A tool changer hangs on the front of a 90 mm square steel beam. The beam lies on a bracket and runs forward over the bracket's front plate, which is 10 mm thick and reaches 227 mm down from the beam's underside. At that edge the loaded changer bends the beam down with about 600 N m.

We want a brace in the corner between the beam's underside and the front plate's face. Downward, the plate's 227 mm is the limit; forward along the beam there are more than 200 mm free. The surroundings are wet with coolant at times. Volume is 300 a year, one per changer.

The beam would otherwise bend over the front plate's top edge. A deep, upright plate under its middle carries the load down into the front plate instead.

I laser-cut it from 10 mm S235 and weld it to both. It takes 224 mm of the plate's height and 120 mm of the beam. Height does the work: even if this piece took all 600 N m, its 10 × 214 mm section at the front plate would see 600 000 / 76 300 = 8 MPa. The narrowest section, 10 × 99 mm from the cut corner square to the sloping edge, would see 600 000 / 16 300 = 37 MPa, still under a sixth of S235's yield of 235 MPa.

The sloping edge leaves out the corner that carries little. Both tips end 4 mm blunt, so that they don't melt away in welding. The inner corner is cut back by 10 mm. Paint goes on with the whole weldment.

The part in build123d (millimetres):

```python
"""Beam gusset."""

from build123d import *

BRACKET_T = 10
GUSSET_LAND = 4
GUSSET_SNIPE = 10
BEAM_GUSSET_L, BEAM_GUSSET_H = 120, 224


def gusset_outline(length, height, foot):
    """A triangle that hangs from the origin toward -X and -Y, with blunt tips and its corner cut clear of the weld."""
    return [(-GUSSET_SNIPE, 0), (-length, 0), (-length, -GUSSET_LAND), (-foot, -height), (0, -height), (0, -GUSSET_SNIPE)]


with BuildPart() as gusset:
    with BuildSketch():
        Polygon(*gusset_outline(BEAM_GUSSET_L, BEAM_GUSSET_H, GUSSET_LAND), align=None)
    extrude(amount=BRACKET_T)

result = gusset.part
```
